An air-cooled engine running on gasoline and propane needs a head for its 70 mm bore; pressure peaks at 50 bar. From the bore's centre on the joint (x along the crankshaft, y toward the pushrods, z outward), M8 bolts stand at x ±41, y −32 and 50, 6 mm dowels at (±39, 69) and 5 mm pushrods at (±13.5, 60). Valve guides, 10 x 22 mm, and seat rings, 25 x 5 mm, go in at (±13.5, 8). An 8 mm rocker shaft lies along x at y 34, z 80. Intake and exhaust flanges meet the head at x ∓52, y 8, z 26, each on two M6 threads 43 mm apart, on a line that leans 25° from z toward y. The plug is M14 x 1.25 with 19 mm reach. A cover closes it at z 88 on M6 bolts at (±34, −9) and (±34, 70). Cooling air blows along x. Yearly: 50,000.

Heat and pressure set the shape. Aluminium A356 conducts well, and a gravity die with two slides can form both fins and ports. The fins run along x with the air and taper 1° each way from the middle. The plug's well cuts their middle out; beside it they are 3.9 mm thick, and 2.7 mm at the ends, at 8 mm pitch. Air also passes through a gap between the ports and the pushrod tunnel.

The gas force is 50 bar × 3,848 mm² = 19 kN. It acts nearer to the bolts at y −32, which take 19.2 kN × 50 / 82 / 2 = 5.9 kN each; those at y 50 take 3.8 kN each. Bars, 15.6 mm wide at the bolts, run from the joint to the bolt heads at z 54, so the clamping force goes straight down.

The chamber is a recess 7 mm deep and about 67 mm across, with the plug leaning 25° into it. Separate seat rings have their own bores, because propane would pound a bare aluminium seat in.

The tunnel's thick sides feed metal to the two cover-bolt bosses above them as the casting freezes. Sealing faces are milled, and guide and seat bores are machined in line.

The part in CadQuery (millimetres):

```python
"""Head."""

from math import copysign, cos, radians, sin, tan
import cadquery as cq

TILT = 25
STOCK = 1.1
FIN_TIP = -60
FIN_SIDE = 49
VALVE_X, VALVE_Y, ROCKER_Y, PUSHROD_Y = 13.5, 8, 34, 60
CHAMBER = 7
PORT_Z = 26
PORT_X = 52
PORT_STUD = 21.5
SPRING_SEAT = 44
ROCKER_Z = 80
BOX_TOP = 88
BOLT_SEAT = 54
HEAD_BOLT_ROWS, HEAD_DOWELS = (-32, 50), [(-39, 69), (39, 69)]  # the bolts at y 50 flank the pushrod tunnel
HEAD_BOLTS = [(x, y) for x in (-41, 41) for y in HEAD_BOLT_ROWS]
LID_BOLTS = [(-34, -9), (34, -9), (-34, 70), (34, 70)]
PLUG_Y = -18
PLUG_TILT = 25
PLUG_REACH = 19
X = cq.Vector(1, 0, 0)
Z = cq.Vector(0, 0, 1)
PITCH = {6: 1, 14: 1.25}


def rect(width, height, r=0, at=(0, 0)):
    """A rectangle with rounded corners."""
    sketch = cq.Sketch().push([at]).rect(width, height)
    return sketch.reset().vertices().fillet(r) if r else sketch


def prism(size, z0, z1, draft, on="XY"):
    """Extrudes a rectangle (width, height, radius, centre) from z0 to z1, narrowing by the draft."""
    width, height, r, at = size
    d = abs(z1 - z0) * tan(radians(draft))
    start = rect(width, height, r, at).moved(cq.Location(cq.Vector(0, 0, z0)))
    end = rect(width - 2 * d, height - 2 * d, r and r - d, at).moved(cq.Location(cq.Vector(0, 0, z1)))
    return cq.Workplane(on).placeSketch(start, end).loft(ruled=True)


def rod(at, way, d, length, draft):
    return cq.Solid.makeCone(d / 2, d / 2 - length * tan(radians(draft)), length, cq.Vector(at), way)


def turned(profile):
    """Revolves corners (r, z) about z."""
    return cq.Workplane("XZ").polyline(profile).close().revolve(360, (0, 0, 0), (0, 1, 0))


def hole(at, way, d, depth, kind="drill"):
    """A machined hole: kind is drill, ream or tap."""
    return cq.Vector(at), way, d, depth, kind


def drill(body, holes):
    for at, way, d, depth, kind in holes:
        r, end = ((d - PITCH[d]) / 2, depth + 2 * PITCH[d]) if kind == "tap" else (d / 2, depth)
        steps = [(d / 2, depth), (r, depth)] if kind == "tap" else []
        tool = turned([(0, -0.5), (d / 2, -0.5), *steps, (r, end), (0, end + 0.6 * r)])
        body = body.cut(tool.val().moved(cq.Plane(at, normal=way).location))
    return body


LIFTERS = [(-VALVE_X, PUSHROD_Y), (VALVE_X, PUSHROD_Y)]
VALVES = [(-VALVE_X, VALVE_Y), (VALVE_X, VALVE_Y)]
PLUG_WAY = cq.Vector(0, -sin(radians(PLUG_TILT)), cos(radians(PLUG_TILT)))
PLUG = cq.Plane(cq.Vector(0, PLUG_Y, CHAMBER) + PLUG_WAY * PLUG_REACH, X, PLUG_WAY)
BOX, BOX_ROOM, HEAD_FLOOR, VALVE_THROAT = (62, 88, 9, (0, 33)), (54, 79, 5, (0, 33.5)), 13, 20
HEAD_FINS, PLUG_SEAT = range(19, 44, 8), 20


def port_core(side):
    return rod((side * (PORT_X + STOCK), VALVE_Y, PORT_Z), X * -side, 19, PORT_X + STOCK - VALVE_X + 4, 2)


def plug_well():
    above_seat = cq.Workplane(PLUG).workplane(offset=STOCK).box(200, 200, 200, centered=(True, True, False))
    return (
        prism((32, 70, 5, (0, -46)), BOLT_SEAT, 5, 1)
        .intersect(above_seat)
        .union(prism((32, 42, 2, (0, -59)), BOLT_SEAT, HEAD_FLOOR - 2, 1))
    )


def across(y0, y1, z0, z1, reach):
    """A bar or fin of the head; it runs the way that the fan blows."""
    size = (y1 - y0, z1 - z0, 0, ((y0 + y1) / 2, (z0 + z1) / 2))
    return prism(size, 0, -reach, 1, "YZ").union(prism(size, 0, reach, 1, "YZ"))


def head_casting():
    """The air passes between the fins on the plug's side, and through the gap between the ports and the pushrods."""
    top, low, high = BOX_TOP + STOCK, -4, BOLT_SEAT + 4
    body = across(FIN_TIP, 79, low, HEAD_FLOOR - 1, FIN_SIDE)
    body = body.union(across(FIN_TIP, 79, BOLT_SEAT - 5, high, FIN_SIDE))
    for z in HEAD_FINS:
        for y0, y1 in ((FIN_TIP, 0), (HEAD_BOLT_ROWS[1], 79)):
            body = body.union(across(y0, y1, z - 2.2, z + 2.2, FIN_SIDE))
    for y in HEAD_BOLT_ROWS:
        body = body.union(across(y - 8.5, y + 8.5, 0, high, FIN_SIDE))
    body = body.union(across(-12, 27, low, high, PORT_X + STOCK))  # ports
    body = body.union(across(20, 50, SPRING_SEAT - 4.5, high, 31))
    body = body.union(across(20, 50, 23.5, 28, FIN_SIDE - 1))  # a fin in the gap
    body = body.union(across(43, 78, 0, high, 37))  # pushrod tunnel, whose thick sides feed the cover bolts' bosses
    body = body.union(across(-30, 0, 0, HEAD_FINS[1] + 4, 20))  # plug
    body = body.intersect(
        cq.Workplane(origin=(0, 0, -STOCK)).box(200, 200, BOLT_SEAT + STOCK, centered=(True, True, False))
    )
    body = body.cut(plug_well())
    body = body.union(prism(BOX, BOLT_SEAT, top, 1))
    for x, y in LID_BOLTS:
        body = body.union(prism((23, 14, 5, (x - copysign(4.5, x), y)), BOLT_SEAT, top, 1))
    body = body.cut(prism(BOX_ROOM, top, SPRING_SEAT, 1))
    body = body.cut(prism((50, 24, 5, (0, 59)), SPRING_SEAT, HEAD_FLOOR, 1))
    for x, y in VALVES:
        body = body.union(rod((x, y, SPRING_SEAT), Z, 14.2, 6, 3))
    for side in (-1, 1):
        body = body.cut(port_core(side))
    chamber = turned([(0, -STOCK), (33.6, -STOCK), (32.6, CHAMBER), (0, CHAMBER)])
    body = body.cut(chamber.faces(">Z").edges().fillet(3))
    for x, y in VALVES:
        body = body.cut(rod((x, y, CHAMBER), Z, VALVE_THROAT - 2 * STOCK, PORT_Z - 6 - CHAMBER, 2))
    return body.cut(prism((13, 16, 3, (0, 61.5)), HEAD_FLOOR, -STOCK, 3))  # oil return


def port_stud(side, offset):
    return side * PORT_X, VALVE_Y + offset * sin(radians(TILT)), PORT_Z + offset * cos(radians(TILT))


THROAT_END = PORT_Z + 2
VALVE_HOLES = [h for xy in VALVES for h in (hole((*xy, CHAMBER), Z, VALVE_THROAT, THROAT_END - CHAMBER), hole((*xy, SPRING_SEAT + 6), Z * -1, 10, 20, "ream"))]
HEAD_HOLES = [
    *[hole((*xy, 0), Z, 8.5, BOLT_SEAT + 1) for xy in HEAD_BOLTS],
    *[hole((*xy, 0), Z, 6.05, 7.5, "ream") for xy in HEAD_DOWELS],
    *[hole((*xy, 0), Z, 5.2, HEAD_FLOOR + 1) for xy in LIFTERS],
    *[hole((*xy, BOX_TOP), Z * -1, 6, 12, "tap") for xy in LID_BOLTS],
    *[hole(port_stud(side, offset), X * -side, 6, 12, "tap") for side in (-1, 1) for offset in (-PORT_STUD, PORT_STUD)],
    hole((-31, ROCKER_Y, ROCKER_Z), X, 8, 63, "ream"),
    hole(PLUG.origin, PLUG_WAY * -1, 14, PLUG_REACH + 3, "tap"),
]
SEAT_RING = (25, 5)

head = head_casting().intersect(
    cq.Workplane().box(2 * PORT_X, 200, BOX_TOP, centered=(True, True, False))
)
head = head.cut(cq.Workplane(PLUG).circle(PLUG_SEAT / 2).extrude(8))
head = drill(head, VALVE_HOLES + HEAD_HOLES)
seat_rings = (
    cq.Workplane(origin=(0, 0, CHAMBER))
    .pushPoints(VALVES)
    .circle(SEAT_RING[0] / 2)
    .extrude(SEAT_RING[1])
)

result = head.cut(seat_rings)
```
